One leaf of a double door on an outdoor electronics bay, the one that carries the latch. Take the seam between the leaves as zero. The opening behind this leaf runs from 25 to 637 mm and is 590 mm high; a lip seal 12 mm wide surrounds it and pushes back with about 50 N. The hinge axis is at 663 mm, on pins 18 mm thick. The other leaf begins 2 mm beyond the seam. It has no latch: a 3 mm strip on its back reaches 12 mm past the seam, behind this leaf, which so holds it shut and takes up to 35 N from its seals. A bought quarter-turn latch with a 22 mm threaded body has a cam that reaches 76 mm and must catch behind the 50 mm post at the seam. The frame is 646 mm high. Stiffening ribs get welded to the back. 80 a year.

With ribs behind it and only 50 N from the seal and 35 N from the other leaf's strip, the leaf can be thin: 3 mm S235 sheet, laser-cut, 651 × 640 mm, with 5 mm corner radii.

It starts 2 mm from the seam, which leaves 4 mm between the leaves and laps the strip by 10 mm, and ends at 653 mm, 1 mm short of the hinge pins. That covers the seal on every side: its outer edges lie at 13 and 649 mm, and the leaf stands 25 mm past the opening above and below.

The latch hole is 22.4 mm, a free fit on the threaded body. It sits 85 mm from the seam. The cam then ends 9 mm from the seam, so it overlaps the post, whose edge is at 25 mm, by 16 mm. In height the hole is 47 mm above the leaf's middle.

The model, in CadQuery:

```python
"""Latch door. The origin is the middle of its outer face, and z runs inward; the seam is at x = 327.5, and distances from it run toward -x."""

import cadquery as cq

DOOR_T = 3
DOOR_Z, DOOR_H, DOOR_GAP, DOOR_W = 798, 640, 4, 651
LATCH_OFF, LATCH_Z = 85, 845
EDGE_BREAK = 0.3  # every cut edge is broken so by hand, before coating; it is drawn on the leaf's outline, but not at the round latch hole

leaf = (
    cq.Workplane("XY")
    .box(DOOR_W, DOOR_H, DOOR_T, centered=(True, True, False))
    .edges("|Z")
    .fillet(5)
    .faces("|Z")
    .edges()
    .chamfer(EDGE_BREAK)
)

result = (
    leaf.faces(">Z")
    .workplane(origin=(0, 0, DOOR_T))
    .pushPoints([((DOOR_W + DOOR_GAP) / 2 - LATCH_OFF, LATCH_Z - DOOR_Z)])
    .hole(22.4)
)
```
